- Carries a SCARA robot's arm on a pedestal and houses the shoulder motor and wiring. 600 a year, indoors.
- Datum: shoulder axis, underside z = 0, front toward −x.
- Pedestal: M8 bolts at x −43 and 107, y ±75; 6 mm dowels at x −44, y ±58.
- Shoulder drive: Ø134 flange on z 165, Ø106 spigot, six M5 on Ø121, 4 mm pin 60.5 mm in front. Its 80 mm square motor hangs to z 46.
- Two M12 stop screws at x 71, y ±43. A crash puts about 40 kN sideways on one, 10 mm above the top.
- Conduit fitting M32 × 1.5 at x 108. Its cable clamp hangs at z 151 on two M4, x 82, y ±16.
- Rear panel at x 135, 116 wide: six M4 at y ±50, z 7.5, 83 and 158.
- A 56 × 80 mm circuit board enters from below, on a 3 mm cover, 113 wide, that lies in a 3.5 mm recess: six M3 at x −35, y ±35, and at x 30 and 102, y ±50.
- Two M4 earth screws inside, on the sill at z 12, x 118, y ±8: one for the supply cable, one for the arm.
- Tilting moment 240 N m, drive torque 204 N m.

The body is a closed box with a cavity 108 mm wide behind a rear window of only 88 mm, so no steel core could be drawn out. It is gravity die cast in A356 round a sand core, in a die that parts down the middle. Walls are 7 mm; the ceiling and the rear wall, which take threads, are 10 mm.

The top flares out to Ø134 to carry the whole drive flange. The stop screws get Ø26 bosses with 18 mm of thread, 1.5 times their diameter. The clamp's pad runs into both bosses and feeds them with metal as they freeze. Inside radii of 9 mm leave two posts at the rear, which feed the sill in the same way.

Only the foot, top and rear faces are milled, with the bores and threads. The bottom opening is 90 mm wide and lets the board through. The four floor bolts have Ø20 spot faces on the 10 mm foot.

The part in CadQuery (millimetres):

```python
"""Base."""

import math
import cadquery as cq


def polar(r, angle, about=(0, 0)):
    return (about[0] + r * math.cos(math.radians(angle)), about[1] + r * math.sin(math.radians(angle)))


def circle_of(d, count, first=0, about=(0, 0)):
    return [polar(d / 2, first + k * 360 / count, about) for k in range(count)]


def both_sides(*spots):
    return [(x, side * y) for x, y in spots for side in (1, -1)]


def slope(angle):
    return math.tan(math.radians(angle))


J1_LIMIT = 132
OVERSWING = 1
BASE_H = 165
PITCH = {2.5: 0.45, 3: 0.5, 4: 0.7, 5: 0.8, 6: 1, 8: 1.25, 12: 1.75}
HEAD = {2.5: 4.5, 3: 5.5, 4: 7, 5: 8.5, 6: 10, 8: 13, 12: 18}
RUN_OUT = 3  # pitches of core hole under a blind thread
LEAD_IN = 0.5
STOCK = 1.5  # left on cast faces that are machined
DOWEL_HOLE = 3.97
DOWEL_CORE = 3.8
DOWEL_IN = 8
BUFFER_D = 28  # of the buffer under the arm, which swings with it and meets the stop screws
BUFFER_BOSS = 26


def stop_angle(limit, r, screw):
    """Where a stop screw stands on the buffer's circle, to be met just past the limit."""
    return limit + OVERSWING + 2 * math.degrees(math.asin((BUFFER_D + HEAD[screw]) / 4 / r))


SHOULDER_FLANGE_D, SHOULDER_SPIGOT_D = 134, 106
SHOULDER_MOUNT_SCREW, SHOULDER_MOUNT_BOLTS = 5, circle_of(121, 6, 30)
SHOULDER_MOUNT_DOWEL = polar(60.5, 180)
BASE_R, BASE_REAR, BASE_WALL, BASE_CEILING, BASE_EDGE = 61, 135, 7, 10, 2
COLLAR_Z, COLLAR_BLEND, COLLAR_SLOPE, COLLAR_RUN_OUT = 145, 10, 35, 50
FOOT_FRONT, FOOT_W, FOOT_H, FOOT_CORNER, FOOT_BLEND = -57, 174, 10, 6, 3.5
FOOT_PITCH, FOOT_FIRST = 150, -43
FOOT_HOLES = both_sides((FOOT_FIRST, FOOT_PITCH / 2), (FOOT_FIRST + FOOT_PITCH, FOOT_PITCH / 2))  # for M8 floor bolts
FOOT_HOLE_D, FOOT_SPOT_D, FOOT_SPOT_Z = 9, 20, 9
FOOT_DOWELS, FOOT_DOWEL_D = both_sides((-44, 58)), 6
BASE_DRAFT, BASE_THREAD = 1, 11.5
REAR_WALL, REAR_WINDOW, REAR_WINDOW_CORNER = 10, (88, 15, 152), 6  # the window's width, sill and lintel
REAR_CORNER, REAR_POST = 9, 14  # the inside radius, and the depth of the two posts that it leaves, which feed the sill as the casting freezes
REAR_SCREWS = [(side * 50, z) for z in (7.5, 83, 158) for side in (1, -1)]  # y, z
SILL_H, HATCH_R, HATCH_REAR = 12, 45, 112  # the opening in the foot
BOTTOM_R = 57
BOTTOM_REAR = 120
BOTTOM_CORNER = 11
BOTTOM_RECESS = 3.5
BOTTOM_SCREWS = both_sides(polar(50, 135), (30, 50), (102, 50))
BASE_EARTHS = both_sides((118, 8))  # on the sill: for the arm's earth lead and for the trunk's
CONDUIT_AT, CONDUIT_THREAD = (108, 0), (32, 1.5)
J1_STOP_R, J1_STOP_SCREW = 83, 12
J1_STOPS = both_sides(polar(J1_STOP_R, 180 - stop_angle(J1_LIMIT, J1_STOP_R, J1_STOP_SCREW)))  # with the buffer crushed flat, the arm still clears the conduit
CLAMP_BOLTS, CLAMP_THREAD = both_sides((26, 16)), 9
CLAMP_PAD, CLAMP_PAD_Z = (30, 80), BASE_H - BASE_CEILING - 4  # under the base's ceiling; it runs into both stop bosses, and feeds them as the casting freezes
BASE_CLAMP_BOLTS = [(CONDUIT_AT[0] - x, y) for x, y in CLAMP_BOLTS]


def rod(d, z0, z1, at=((0, 0),), plane="XY"):
    """Upright cylinders between two heights."""
    return cq.Workplane(plane).workplane(offset=min(z0, z1)).pushPoints(list(at)).circle(d / 2).extrude(abs(z1 - z0))


def tap_drill(size):
    return round(size - PITCH[size], 1)


def tap_hole(size, face, depth, at, plane="XY"):
    """Blind threads into a face, downward if depth is negative, with the core hole beyond."""
    core = depth + math.copysign(RUN_OUT * PITCH[size], depth)
    return rod(size, face, face + depth, at, plane).union(rod(tap_drill(size), face, face + core, at, plane))


def dowel_seat(face, way, at):
    """Blind reamed holes that run up (way 1) or down (way -1) from a face, with the core hole beyond."""
    return rod(DOWEL_HOLE, face, face + way * DOWEL_IN, at).union(rod(DOWEL_CORE, face, face + way * (DOWEL_IN + 1), at))


def lead_in(d, face, way):
    """The chamfer at the mouth of a bore that runs up (way 1) or down (way -1) from a face."""
    cone = cq.Solid.makeCone(d / 2 + LEAD_IN, d / 2, LEAD_IN, pnt=cq.Vector(0, 0, face), dir=cq.Vector(0, 0, way))
    return cq.Workplane(obj=cone)


def d_block(r, rear, z0, z1, corner=0):
    """Round at the front, square at the rear."""
    block = (
        cq.Workplane("XY")
        .workplane(offset=z0)
        .moveTo(0, r)
        .threePointArc((-r, 0), (0, -r))
        .lineTo(rear, -r)
        .lineTo(rear, r)
        .close()
        .extrude(z1 - z0)
    )
    return block.edges("|Z and >X").fillet(corner) if corner else block


def collar_plan(way):
    """The collar's outline at its lower edge, to be extruded up (way 1) or down (way -1)."""
    r, rear = SHOULDER_FLANGE_D / 2, BASE_REAR + 20
    run_x = math.sqrt((r + COLLAR_RUN_OUT) ** 2 - (BASE_R + COLLAR_RUN_OUT) ** 2)
    share = r / (r + COLLAR_RUN_OUT)
    x, y = run_x * share, (BASE_R + COLLAR_RUN_OUT) * share
    return (
        cq.Workplane(cq.Plane(origin=(0, 0, COLLAR_Z), xDir=(1, 0, 0), normal=(0, 0, way)))
        .moveTo(x, y)
        .threePointArc((-r, 0), (x, -y))
        .tangentArcPoint((run_x, -BASE_R), relative=False)
        .lineTo(rear, -BASE_R)
        .lineTo(rear, BASE_R)
        .lineTo(run_x, BASE_R)
        .tangentArcPoint((x, y), relative=False)
        .close()
    )


def ridged(x0, x1, a, b, half):
    """A slab whose two faces, at a and b, swell toward the parting plane y = 0 by the draft."""
    swell = half * slope(BASE_DRAFT)
    outline = [(-half, a), (0, a - swell), (half, a), (half, b), (0, b + swell), (-half, b)]
    return cq.Workplane("YZ", origin=(x0, 0, 0)).polyline(outline).close().extrude(x1 - x0)


def base_skin():
    """The base's outside; its die parts at y = 0."""
    body = (
        collar_plan(1)
        .extrude(BASE_H - COLLAR_Z)
        .faces(">Z")
        .edges()
        .fillet(BASE_EDGE)
        .union(collar_plan(-1).extrude(COLLAR_BLEND, taper=COLLAR_SLOPE))
        .union(d_block(BASE_R, BASE_REAR + 20, 0, COLLAR_Z))
    )
    # The blend runs round the body where it meets the top of the foot
    body = (
        body.union(ridged(-100, BASE_REAR + 20, 0, FOOT_H, FOOT_W / 2))
        .edges(cq.selectors.BoxSelector((-BASE_R, -BASE_R - 1, FOOT_H - 2), (BASE_REAR, BASE_R + 1, FOOT_H + 2)))
        .fillet(FOOT_BLEND)
    )
    front = FOOT_FRONT - FOOT_W / 2 * slope(BASE_DRAFT)
    outline = [
        (front, 0),
        (FOOT_FRONT, -FOOT_W / 2),
        (BASE_REAR, -FOOT_W / 2),
        (BASE_REAR, FOOT_W / 2),
        (FOOT_FRONT, FOOT_W / 2),
    ]
    limits = (
        cq.Workplane("XY")
        .polyline(outline)
        .close()
        .extrude(2 * FOOT_H)
        .edges("|Z and (not <X)")
        .fillet(FOOT_CORNER)
        .union(rod(2 * BASE_R, 0, 2 * FOOT_H))
        .union(
            cq.Workplane("XY")
            .box(300, 300, BASE_H, centered=(False, True, False))
            .translate((BASE_REAR - 300, 0, 2 * FOOT_H))
        )
    )
    return body.intersect(limits)


def base_room(prints=STOCK + 2):
    """The hollow that the sand core leaves, with its openings run out by prints."""
    width, sill, lintel = REAR_WINDOW
    pad = (
        cq.Workplane("XY")
        .box(*CLAMP_PAD, BASE_CEILING, centered=(False, True, False))
        .translate((CONDUIT_AT[0] - CONDUIT_THREAD[0] / 2 - 2 - CLAMP_PAD[0], 0, CLAMP_PAD_Z))
    )
    window = (
        cq.Workplane("YZ", origin=(BASE_REAR - REAR_WALL, 0, (sill + lintel) / 2))
        .rect(width, lintel - sill)
        .extrude(REAR_WALL + prints)
        .edges("|X")
        .fillet(REAR_WINDOW_CORNER)
    )
    return (
        d_block(BASE_R - BASE_WALL, BASE_REAR - REAR_WALL, SILL_H, BASE_H - BASE_CEILING, REAR_CORNER)
        .faces("<Z or >Z")
        .edges()
        .fillet(2)
        .cut(rod(SHOULDER_FLANGE_D, COLLAR_Z + 2, BASE_H))
        .cut(rod(BUFFER_BOSS, COLLAR_Z + 2, BASE_H, J1_STOPS))
        .cut(pad)
        .union(rod(SHOULDER_SPIGOT_D - 2 * STOCK, COLLAR_Z, BASE_H + prints))
        .union(d_block(HATCH_R, HATCH_REAR, -prints, SILL_H, 6))
        .union(window)
    )


base = base_skin().cut(base_room())

# Top: the shoulder flange's seat, the stops and the conduit
base = (
    base.cut(rod(SHOULDER_SPIGOT_D, COLLAR_Z, BASE_H))
    .cut(lead_in(SHOULDER_SPIGOT_D, BASE_H, -1))
    .cut(tap_hole(SHOULDER_MOUNT_SCREW, BASE_H, -BASE_THREAD, SHOULDER_MOUNT_BOLTS))
    .cut(dowel_seat(BASE_H, -1, [SHOULDER_MOUNT_DOWEL]))
    .cut(rod(J1_STOP_SCREW, COLLAR_Z, BASE_H, J1_STOPS))
    .cut(rod(CONDUIT_THREAD[0], BASE_H - BASE_CEILING, BASE_H, [CONDUIT_AT]))
    .cut(tap_hole(4, CLAMP_PAD_Z, CLAMP_THREAD, BASE_CLAMP_BOLTS))
)

# Foot
base = (
    base.cut(rod(FOOT_HOLE_D, 0, 2 * FOOT_H, FOOT_HOLES))
    .cut(rod(FOOT_SPOT_D, FOOT_SPOT_Z, 2 * FOOT_H, FOOT_HOLES))
    .cut(rod(FOOT_DOWEL_D, 0, 2 * FOOT_H, FOOT_DOWELS))
    .cut(d_block(BOTTOM_R, BOTTOM_REAR, 0, BOTTOM_RECESS, BOTTOM_CORNER))
    .cut(rod(3, 0, SILL_H, BOTTOM_SCREWS))
    .cut(rod(4, 0, SILL_H, BASE_EARTHS))
)

# Rear face: the middle threads run through the posts
base = base.cut(tap_hole(4, BASE_REAR, -REAR_WALL, REAR_SCREWS, "YZ")).cut(
    rod(4, BASE_REAR, BASE_REAR - REAR_POST, REAR_SCREWS[2:4], "YZ")
)

result = base
```
